Design the front end piece of a servo motor, which bolts the motor to a machine and carries the main shaft bearing. Taking the mounting face as z = 0 and z toward the motor, the machine offers a bore for a 110 h7 pilot 5 mm high and four M8 screws on a 145 mm circle, for a standard 130 mm square flange; the motor's housing meets it at z = 14 with a 122.5 mm bore and M6 threads at (34, 56.7) and every 90° on, whose screws must not stand proud of the mounting face. It holds a 25 × 52 × 15 bearing from z = 7, secured by a 52 × 2 bore circlip, and a 25 × 47 × 7 shaft seal from z = −3, under 1,210 N sideways and 390 N endways; a 70 mm rotating ring begins at z = 30, windings fill the room behind z = 24 outside a radius of 37 mm, and the yearly need is 10,000.

A thin plate with a deep hub, made 10,000 times a year, suits die casting in A380. The seats and joint faces are then turned, because pilot, spigot and bearing must share one axis.

A 3 mm web joins hub and rim. Eight ribs behind it and four in front carry the bearing's side load outward. The hub is 60 mm across and ends at z = 28.5, which leaves 1.5 mm to the rotating ring. Its thinnest wall, at the circlip groove, is about 2.7 mm.

The bearing seat is 51.98 mm, slightly tight. A shoulder takes pull and the circlip takes push. When hot the aluminium outgrows the ring, so the circlip matters.

M6 heads are 6 mm high and sit in counterbores 6.5 mm deep. Pockets round the mounting bosses take metal out of the corners. The spigot is 122.48 mm, 0.02 mm under its bore.

CAD program (CadQuery, mm):

```python
"""Flange."""

import math
import cadquery as cq

FRAME = 130
HALF = FRAME / 2
PILOT_D, PILOT_H = 109.98, 5
MOUNT_PCD, MOUNT_HOLE = 145, 9
FLANGE_T = 14
STOCK = 0.5  # left on castings where they are machined
DRAFT, CORE_DRAFT, RIB_DRAFT = 1.5, 4, 5
LEAD_IN = 0.5
TIGHT = 0.02
REGISTER_PLAY = 0.02  # of the spigot in the housing's bore, on the diameter
CLEARANCE = {3: 3.4, 4: 4.5, 6: 6.6}
TIE_AT = (34, 56.7)
TIE_M = 6
TIE_CBORE_D, TIE_CBORE_DEPTH = 11, 6.5
FRONT_BEARING, FRONT_BEARING_X = (25, 52, 15), 7  # 6205 2RS C3
FRONT_BEARING_SEAT = FRONT_BEARING[1] - TIGHT  # N7
SEAL = (25, 47, 7)
SEAL_X = -3
BORE_CLIP_GROOVE = 55
BORE_CLIP_SLOT = 2.15
FLANGE_CORNER = 8
RECESS_D, RECESS_FLOOR, NOSE_D = 100, 0.5, 63
FRONT_RIB_W, FRONT_RIB_H = 4.5, 3.8
FLANGE_WEB = 3
FLANGE_HUB_D, FLANGE_HUB_END, FLANGE_WAIST_D = 60, 28.5, 44
FLANGE_POCKET_D = 118
SPIGOT_L = 4
INNER_RIB_W, INNER_RIBS = 3, 8
CORNER_WALL, MOUNT_BOSS, CORNER_POCKET_FROM = 2.5, 15, 20  # the pocket in the back of each corner
TIE_CORE_AT, TIE_CORE_D = (23.5, 60.8), 3.6
FRONT_SEAT_D = 122.5


def tan(degrees):
    return math.tan(math.radians(degrees))


def turn(point, degrees):
    c, s = math.cos(math.radians(degrees)), math.sin(math.radians(degrees))
    return (point[0] * c - point[1] * s, point[0] * s + point[1] * c)


def pinwheel(point):
    return [turn(point, 90 * k) for k in range(4)]


def circle_of(count, diameter, start=0):
    return [turn((diameter / 2, 0), start + 360 * k / count) for k in range(count)]


def outline(points, plane="XY", origin=(0, 0, 0)):
    """A face through (u, v) corners; a third number rounds that corner."""
    face = cq.Face.makeFromWires(cq.Wire.makePolygon([cq.Vector(*p[:2]) for p in points], close=True))
    for p in points:
        if len(p) > 2:
            at = cq.Vector(*p[:2])
            corner = min(face.Vertices(), key=lambda v: (v.Center() - at).Length)
            face = face.fillet2D(p[2], [corner])
    workplane = cq.Workplane(plane, origin=origin)
    return workplane.newObject([face.moved(workplane.plane.location)])


def half_section(points):
    """The (radius, z) section of a round feature."""
    return outline(points, "XZ")


def ring_section(bore, outside, z0, z1):
    return half_section([(bore / 2, z0), (outside / 2, z0), (outside / 2, z1), (bore / 2, z1)])


def copies_at(tool, points, z):
    """Copies of a tool at points of the plane at height z."""
    return cq.Workplane(obj=cq.Compound.makeCompound([tool.val().moved(cq.Location((*p, z))) for p in points]))


def copies_around(tool, count, start=0):
    """Copies of a tool turned about the z axis."""
    return cq.Workplane(obj=cq.Compound.makeCompound(
        [tool.val().rotate(cq.Vector(0, 0, 0), cq.Vector(0, 0, 1), start + 360 * k / count) for k in range(count)]))


def core_pin(diameter, length, draft=CORE_DRAFT):
    """A tapered pin of a die, down from z = 0."""
    r = diameter / 2
    return half_section([(0, 0), (r, 0), (r - length * tan(draft), -length, min(0.8, r / 3)), (0, -length)]).revolve()


def rising(pin):
    """The same pin, up from z = 0."""
    return pin.rotate((0, 0, 0), (1, 0, 0), 180)


def radial_rib(r0, r1, width, root, top):
    """A drafted rib along x with rounded edges; width is that of its top."""
    way, flare = math.copysign(1, top - root), abs(top - root) * tan(RIB_DRAFT)
    w, foot = width / 2, width / 2 + flare
    side = [(foot + 1.2, root - way), (foot + 1.2, root - way / 20), (foot, root - way / 20, 1), (w, top, 0.8)]
    return outline(side + [(-p[0], *p[1:]) for p in reversed(side)], "YZ", (r0, 0, 0)).extrude(r1 - r0)


TIES = pinwheel(TIE_AT)
MOUNTS = circle_of(4, MOUNT_PCD, 45)
BEARING_END_X = FRONT_BEARING_X + FRONT_BEARING[2]


def corner_cores():
    """The pocket that runs round the mounting boss in the back of a corner, and a cored hole beside the housing screw."""
    wall, near, far, r = HALF - CORNER_WALL, MOUNTS[0][0] - MOUNT_BOSS / 2, MOUNTS[0][0] + MOUNT_BOSS / 2, 1.5
    pocket = [(wall, CORNER_POCKET_FROM, r), (wall, wall, FLANGE_CORNER - CORNER_WALL), (near - 1, wall, r), (near - 4, near + 5, r), (near + 0.5, near + 1.5, r),
              (near + 0.5, far, MOUNT_BOSS / 2 - 1), (far, far, MOUNT_BOSS / 2), (far, near, MOUNT_BOSS / 3), (near + 2.5, near, r)]
    depth = FLANGE_T - FLANGE_WEB + STOCK
    mouth = outline(pocket, origin=(0, 0, FLANGE_T + STOCK)).wires().val()
    bottom = mouth.offset2D(-depth * tan(3), "intersection")[0].moved(cq.Location((0, 0, -depth)))
    pin = core_pin(TIE_CORE_D, FLANGE_T - FLANGE_WEB - STOCK, 3).translate((*TIE_CORE_AT, FLANGE_T + STOCK))
    return cq.Workplane(obj=cq.Solid.makeLoft([mouth, bottom])).union(pin)


def flange_casting():
    """As it leaves the die; z = 0 is the mounting face."""
    back, floor = FLANGE_T + STOCK, RECESS_FLOOR + FLANGE_WEB
    spigot_r, spigot_end, hub_end = FRONT_SEAT_D / 2 + STOCK, FLANGE_T + SPIGOT_L + STOCK, FLANGE_HUB_END + STOCK
    seal_r, seat_r, waist_r = SEAL[1] / 2 - 0.2, FRONT_BEARING[1] / 2 - 0.2, FLANGE_WAIST_D / 2 - STOCK
    pilot_r, seal_floor = PILOT_D / 2 + 0.3, SEAL_X + SEAL[2] - STOCK
    casting = outline([(*p, FLANGE_CORNER) for p in pinwheel((HALF, HALF))], origin=(0, 0, back)).extrude(-back - STOCK, taper=DRAFT)
    # pilot, spigot and bearing hub
    casting = casting.union(half_section([(0, -PILOT_H), (pilot_r, -PILOT_H), (pilot_r + 0.3, 0), (0, 0)]).revolve())
    casting = casting.union(half_section([(0, FLANGE_T), (spigot_r, FLANGE_T), (spigot_r - 0.25, spigot_end), (0, spigot_end)]).revolve())
    casting = casting.cut(half_section([(FLANGE_HUB_D / 2 + 0.8, floor, 0.8), (FLANGE_POCKET_D / 2 - 0.7, floor, 1), (FLANGE_POCKET_D / 2, spigot_end),
                                        (FLANGE_HUB_D / 2 + 0.4, spigot_end)]).revolve())
    casting = casting.union(half_section([(0, spigot_end), (FLANGE_HUB_D / 2 + 0.4, spigot_end), (FLANGE_HUB_D / 2, hub_end), (0, hub_end)]).revolve())
    # recess round the nose
    casting = casting.cut(half_section([(NOSE_D / 2 - 1.5, -PILOT_H - 1), (NOSE_D / 2 - 1.5, -PILOT_H), (NOSE_D / 2, -PILOT_H, 0.8), (NOSE_D / 2 + 0.4, RECESS_FLOOR, 0.8),
                                        (RECESS_D / 2 - 0.5, RECESS_FLOOR, 1), (RECESS_D / 2, -PILOT_H, 0.8), (RECESS_D / 2 + 1.5, -PILOT_H),
                                        (RECESS_D / 2 + 1.5, -PILOT_H - 1)]).revolve())
    front_rib = radial_rib(NOSE_D / 2 - 1, RECESS_D / 2 + 1, FRONT_RIB_W, RECESS_FLOOR, RECESS_FLOOR - FRONT_RIB_H)
    casting = casting.union(copies_around(front_rib, 4, 45))
    inner_rib = radial_rib(FLANGE_HUB_D / 2 - 1, FLANGE_POCKET_D / 2 + 1, INNER_RIB_W, floor, FLANGE_T)
    casting = casting.union(copies_around(inner_rib, INNER_RIBS, 180 / INNER_RIBS))
    # cored seats of seal and bearing
    casting = casting.cut(half_section([(0, -PILOT_H), (seal_r, -PILOT_H), (seal_r - 0.45, seal_floor), (waist_r - 0.3, seal_floor), (waist_r, FRONT_BEARING_X + STOCK),
                                        (seat_r - 0.75, FRONT_BEARING_X + STOCK), (seat_r, hub_end), (0, hub_end)]).revolve())
    # cored holes keep the corners light
    mount_pin = core_pin(MOUNT_HOLE - 0.5, FLANGE_T / 2 - STOCK, 3)
    casting = casting.cut(copies_at(mount_pin, MOUNTS, back)).cut(copies_at(rising(mount_pin), MOUNTS, -STOCK))
    casting = casting.cut(copies_at(core_pin(CLEARANCE[TIE_M] - 0.6, FLANGE_T - TIE_CBORE_DEPTH - 0.5), TIES, back))
    casting = casting.cut(copies_at(rising(core_pin(TIE_CBORE_D - 0.6, TIE_CBORE_DEPTH)), TIES, -STOCK))
    return casting.cut(copies_around(corner_cores(), 4))


spigot_r, spigot_end = (FRONT_SEAT_D - REGISTER_PLAY) / 2, FLANGE_T + SPIGOT_L
seal_r, seat_r, c = SEAL[1] / 2, FRONT_BEARING_SEAT / 2, LEAD_IN
flange = flange_casting()
# mounting face and pilot
flange = flange.cut(half_section([(PILOT_D / 2 - c, -PILOT_H), (PILOT_D / 2, c - PILOT_H), (PILOT_D / 2, 0), (FRAME, 0), (FRAME, -PILOT_H)]).revolve())
# joint face and spigot
flange = flange.cut(half_section([(FRAME, FLANGE_T), (spigot_r, FLANGE_T), (spigot_r, spigot_end - c), (spigot_r - c, spigot_end), (FLANGE_POCKET_D / 2 - 1, spigot_end),
                                  (FLANGE_POCKET_D / 2 - 1, spigot_end + 1), (FRAME, spigot_end + 1)]).revolve())
# seal seat, bearing seat, circlip groove and the end of the hub
flange = flange.cut(half_section([(0, -PILOT_H), (seal_r + c, -PILOT_H), (seal_r, -PILOT_H + 1.4), (seal_r, SEAL_X + SEAL[2]), (FLANGE_WAIST_D / 2, SEAL_X + SEAL[2]),
                                  (FLANGE_WAIST_D / 2, FRONT_BEARING_X), (seat_r, FRONT_BEARING_X), (seat_r, FLANGE_HUB_END - 0.8), (seat_r + 0.8, FLANGE_HUB_END),
                                  (FLANGE_HUB_D, FLANGE_HUB_END), (FLANGE_HUB_D, FLANGE_HUB_END + 1), (0, FLANGE_HUB_END + 1)]).revolve())
flange = flange.cut(ring_section(0, BORE_CLIP_GROOVE, BEARING_END_X, BEARING_END_X + BORE_CLIP_SLOT).revolve())
# the YX plane faces down and swaps the coordinates
front = cq.Workplane(cq.Plane(origin=(0, 0, 0), xDir=(0, 1, 0), normal=(0, 0, -1)))
flange = (
    flange.copyWorkplane(front)
    .pushPoints([(y, x) for x, y in MOUNTS])
    .cskHole(MOUNT_HOLE, MOUNT_HOLE + 2 * c, 90, FLANGE_T)
)
flange = (
    flange.copyWorkplane(front)
    .pushPoints([(y, x) for x, y in TIES])
    .cboreHole(CLEARANCE[TIE_M], TIE_CBORE_D, TIE_CBORE_DEPTH, FLANGE_T)
)

result = flange
```
